Each drive wheel of a small indoor robot slides up and down on two vertical steel rods, 10 mm in diameter. Upward travel has to end after 5 mm, quietly and without marking the metal.

The piece goes round the rod. Below it is a bronze bush flange, 22 mm across, which moves with the wheel. Above it is the underside of a fixed aluminium deck, 36.5 mm over the flange at rest. A coil spring with an inside diameter of 17.2 mm surrounds the same rod and must not be touched.

Take 300 N on each rod's stop: the whole loaded robot on one wheel, with nothing but its two stops to hold it. Dry, room temperature, some dust; nobody will grease it. We use 800 a year.

A plain length of tube does the whole job, so it is sawn from acetal tube with nothing else to machine. Acetal slides on steel without grease and lands softly on the deck.

Length: 36.5 less the 5 mm of travel is 31.5 mm. It rides on the flange and meets the deck at the end of the stroke.

The outside is 14 mm and the wall 1.8, so the bore is 10.4. That leaves 0.2 mm all round on the rod, and 1.6 to the spring. The sleeve stays upright and cannot rub the coils.

The ring's area is π/4 x (14² - 10.4²) = 69 mm². At 300 N it sees 4.3 MPa, which is little for acetal.

The model, in CadQuery:

```python
"""Stop sleeve."""

import cadquery as cq

WALL = 3
HEM_Z = 110
WHEEL_D = 130
AXLE_Z = WHEEL_D / 2
CARRIER_Z = (60, 148.5)
BUMP = 5
BUSH_FLANGE = (22, 3)
STOP_SLEEVE = (14, 1.8)
CHASSIS_T = 5
CHASSIS_Z = HEM_Z - WALL - CHASSIS_T
FLOOR_Z = CHASSIS_Z + CHASSIS_T
PILLAR_L = 146
DECK_Z = FLOOR_Z + PILLAR_L
SPRING_Z = AXLE_Z + CARRIER_Z[1] + BUSH_FLANGE[1]
SPRING_L = DECK_Z - SPRING_Z
outer = STOP_SLEEVE[0]
bore = STOP_SLEEVE[0] - 2 * STOP_SLEEVE[1]
length = SPRING_L - BUMP

result = cq.Workplane("XY").circle(outer / 2).circle(bore / 2).extrude(length)
```
